This piece bolts a small servo motor to its machine and holds the front bearing. Distances run rearwards from the mounting face.

1. Machine: 40 mm square face, 30 h7 pilot 2.5 high, two M4 screws on a 46 mm circle at 135° and 315°, with 7 mm heads behind the flange. A 24 mm bore is free ahead of the pilot.
2. Bearing 20 × 6 mm, from -0.2 to 5.8, carrying 115 N radially. A 19.6/16.4 mm wave washer, 1 mm high as fitted, pushes it rearwards with 25 N.
3. Optional seal, 16 mm outside and 3 thick, ahead of the washer.
4. Shell: notched 40 mm square from 7.5; its 34.8 mm register is 1.5 deep.
5. Two M3 tie screws on the same circle, at 45° and 225°, arrive from behind and end at 2.5.
6. Potted windings reach forward to 4.8, between diameters 25.8 and 32.5. Inside that they slope back to 6.1 at diameter 23.8, and stay at 6.1 down to diameter 19.5, behind the bearing.
7. Torque 0.36 N m; 20,000 a year.

The bearing, pilot and shell register must share one axis, while the rest only has to fill the space. That suits an A380 die casting, turned on both sides at the fits.

The bearing seat runs from -1.2 to 5.3, so most of the bearing lies within the flange's own thickness. Its shoulder is a 2 mm ledge between the 20 mm seat and the 16 mm seal bore, and the washer rests there. The seal bore is 3.3 deep for a 3 mm seal, inside a 20 mm boss that clears the machine's bore.

At the rear, a cored pocket with its floor at 3.5 takes the windings and leaves a 1.7 mm wall round the bearing. Its sides have 2.5° of draft. The outside is drafted both ways from the flange's back, where the die parts.

The flange is 5 thick. The neck is notched at the M4 holes to clear the heads. The tie screws find 5 mm of thread in the other two corners.

The part in FreeCAD (millimetres):

```python
"""Front bracket."""

import math
import FreeCAD as App
import Part
from FreeCAD import Vector

FRAME = 40
CORNER_R = 2
NOTCH = 12.2  # axis to the walls of a corner notch, which clears the head of an M4 screw
NOTCH_R = 4
NOTCH_EDGE_R = 1
BOLT_CIRCLE = 46
MOUNT_ANGLES = (135, 315)
TIE_ANGLES = (45, 225)
MOUNT_HOLE = 4.5  # ISO 273 medium, for M4
TIE_SCREW = 3
DRAFT, CORE_DRAFT = 1, 2.5
CAST_R = 0.8
LEAD_IN, BREAK = 0.3, 0.2  # chamfers on fits, and on other edges
FLANGE_T = 5
FRONT_L = 7.5
PILOT_D, PILOT_H = 30, 2.5  # h7
BOSS_D, BOSS_H = 20, 4.5
SEAL_D = 16  # seat for an optional shaft seal 9 x 16 x 3
FRONT_SHOULDER_AT = -1.2
FRONT_HUB_D, FRONT_HUB_AT = 23.4, 5.3
FRONT_FLOOR_AT = 3.5
POCKET_D = 33.2  # room for the end turns
SPIGOT_H, SPIGOT_PLAY = 1.3, 0.03
FRONT_REGISTER = 34.8
FRONT_BEARING = (9, 20, 6, 12.4)  # 699: bore, outside, width, outside of the inner ring


def polar(radius, angle):
    return radius * math.cos(math.radians(angle)), radius * math.sin(math.radians(angle))


def tan(angle):
    return math.tan(math.radians(angle))


MOUNT_HOLES = [polar(BOLT_CIRCLE / 2, a) for a in MOUNT_ANGLES]
TIE_HOLES = [polar(BOLT_CIRCLE / 2, a) for a in TIE_ANGLES]


def outline(corners):
    """A closed outline through corners (u, v) or (u, v, radius)."""
    points = [Vector(c[0], c[1], 0) for c in corners]
    bends = []
    for k, corner in enumerate(corners):
        p = points[k]
        if len(corner) == 2:
            bends.append((p, None, p))
            continue
        radius = corner[2]
        a = (points[k - 1] - p).normalize()
        b = (points[(k + 1) % len(points)] - p).normalize()
        half = a.getAngle(b) / 2
        leg = radius / math.tan(half)
        middle = p + (a + b).normalize() * (radius / math.sin(half) - radius)
        bends.append((p + a * leg, middle, p + b * leg))
    edges = []
    for k, (start, middle, end) in enumerate(bends):
        edges.append(Part.LineSegment(bends[k - 1][2], start).toShape())
        if middle is not None:
            edges.append(Part.Arc(start, middle, end).toShape())
    return Part.Wire(edges)


def round_piece(corners):
    """A round piece, from the corners (radius, z) of its half section."""
    section = Part.Face(outline(corners)).rotated(Vector(0, 0, 0), Vector(1, 0, 0), 90)
    return section.revolve(Vector(0, 0, 0), Vector(0, 0, 1), 360)


def frame_corners(notched, inset=0):
    """The square of the frame, notched at the corners named by their angles."""
    corners = []
    for angle in (45, 135, 225, 315):
        i, j = (math.copysign(1, v) for v in polar(1, angle))
        x, y = i * (FRAME / 2 - inset), j * (FRAME / 2 - inset)
        wall = NOTCH - inset
        edge_r = NOTCH_EDGE_R - inset
        notch = [(x, j * wall, edge_r), (i * wall, j * wall, NOTCH_R + inset), (i * wall, y, edge_r)]
        corners += notch[:: int(i * j)] if angle in notched else [(x, y, CORNER_R - inset)]
    return corners


def drafted(notched, z, length, angle=DRAFT):
    """The frame drawn out from height z; its sides lean in by the angle as they leave it."""
    start = outline(frame_corners(notched)).translated(Vector(0, 0, z))
    end = outline(frame_corners(notched, abs(length) * tan(angle))).translated(Vector(0, 0, z + length))
    return Part.makeLoft([start, end], True, True)


def coil_pocket(mouth, floor, hub_d, hub_face):
    """The cored ring round a bearing's hub, which takes the end turns."""
    way = math.copysign(1, mouth - floor)
    outer = POCKET_D / 2 - abs(mouth - floor) * tan(CORE_DRAFT)
    inner = hub_d / 2 + abs(hub_face - floor) * tan(CORE_DRAFT)
    return [(0, hub_face), (hub_d / 2, hub_face), (inner, floor, CAST_R), (outer, floor, CAST_R),
            (POCKET_D / 2 + tan(CORE_DRAFT), mouth + way), (0, mouth + way)]


def spigot(diameter, foot, end):
    """A register that stands on a face, with its lead-in."""
    short = end - math.copysign(LEAD_IN, end - foot)
    return [(0, foot), (diameter / 2, foot), (diameter / 2, short), (diameter / 2 - LEAD_IN, end), (0, end)]


def front_body():
    """Flange and neck, drafted both ways from the flange's back."""
    flange = drafted((), FLANGE_T, -FLANGE_T)
    neck = drafted(MOUNT_ANGLES, FLANGE_T, FRONT_L - FLANGE_T)
    return flange.fuse(neck).removeSplitter()


seat = FRONT_BEARING[1] / 2
bore = [(0, -BOSS_H), (SEAL_D / 2 + LEAD_IN, -BOSS_H), (SEAL_D / 2, LEAD_IN - BOSS_H), (SEAL_D / 2, FRONT_SHOULDER_AT),
        (seat, FRONT_SHOULDER_AT), (seat, FRONT_HUB_AT - LEAD_IN), (seat + LEAD_IN, FRONT_HUB_AT), (0, FRONT_HUB_AT)]

bracket = front_body()
for piece in (spigot(PILOT_D, 0, -PILOT_H),
              spigot(BOSS_D, -PILOT_H, -BOSS_H),
              spigot(FRONT_REGISTER - SPIGOT_PLAY, FRONT_L, FRONT_L + SPIGOT_H)):
    bracket = bracket.fuse(round_piece(piece)).removeSplitter()
bracket = bracket.cut(round_piece(coil_pocket(FRONT_L + SPIGOT_H, FRONT_FLOOR_AT, FRONT_HUB_D, FRONT_HUB_AT)))
bracket = bracket.cut(round_piece(bore))
for holes, d in ((MOUNT_HOLES, MOUNT_HOLE), (TIE_HOLES, TIE_SCREW)):
    for x, y in holes:
        bracket = bracket.cut(Part.makeCylinder(d / 2, 2 * FRONT_L, Vector(x, y, 0)))
        bracket = bracket.cut(Part.makeCone(d / 2 + BREAK, 0, d / 2 + BREAK, Vector(x, y, 0)))

result = bracket.removeSplitter()
Part.show(result)
```
